Job: stop a runaway carriage at the end of a linear module without metal hitting metal.

Two buffers share the blow. The moving mass is 90 kg at 0.2 m/s, and the motor may still be pushing with 1,750 N. From first touch the carriage may travel 5.5 mm at most.

Each buffer sits on the end of a round aluminium post, 12 mm in diameter, with a central hole 5 mm in diameter and 6 mm deep. The carriage's flat aluminium face should meet it 7 mm from the post's end. Nothing may stand out past the post's diameter at rest.

It must stay on the post by itself for years and be replaceable by hand. Some grease and dust. Quantity: 4,000 a year.

Stopping in 3.5 mm, each buffer takes half of 1.8 J of motion plus 1,750 N × 3.5 mm of motor work: about 4 J, or 1.1 kN on average. Over some 105 mm² that is close to 11 MPa on average on the way down to half its height, and at least twice as much at the end, some 22 MPa or more. Soft rubber would bottom out, so the choice is polyurethane of about 95 Shore A. I estimate 3 to 4 mm of travel, and a drop test must confirm it.

The body is 12 mm across at the post and 7 mm high, tapering by 0.3 mm for the mould. A blind hole, 2.5 mm wide and 5 mm deep, leaves a ring under 5 mm thick.

A stem 5.4 mm in diameter and 5 mm long squeezes into the 5 mm hole, so it holds without glue and pulls out by hand. The stem's end is chamfered to start it, and the gate is there too, where the post hides it.

The part in FreeCAD (millimetres):

```python
"""Buffer."""

import FreeCAD as App
import Part
from FreeCAD import Vector

POST_D = 12
BUFFER_L, BUFFER_CORE_D, BUFFER_STEM_D, BUFFER_STEM_L = 7, 2.5, 5, 5  # 95 Shore A; a pair should stop 90 kg from full speed under full thrust in 3 to 4 (estimate)
SOFT_TIGHT = 0.4  # on the diameter of a polyurethane stem

buffer = Part.makeCone(POST_D / 2, POST_D / 2 - 0.15, BUFFER_L)
buffer = buffer.makeFillet(0.5, [e for e in buffer.Edges if e.CenterOfMass.z > BUFFER_L - 0.01])

stem = Part.makeCylinder((BUFFER_STEM_D + SOFT_TIGHT) / 2, BUFFER_STEM_L, Vector(0, 0, -BUFFER_STEM_L))
stem = stem.makeChamfer(0.5, [e for e in stem.Edges if e.CenterOfMass.z < -BUFFER_STEM_L + 0.01])
buffer = buffer.fuse(stem).removeSplitter()

core = Part.makeCone(BUFFER_CORE_D / 2 - 0.15, BUFFER_CORE_D / 2, BUFFER_L - 2, Vector(0, 0, 2))
buffer = buffer.cut(core)

result = buffer
Part.show(result)
```
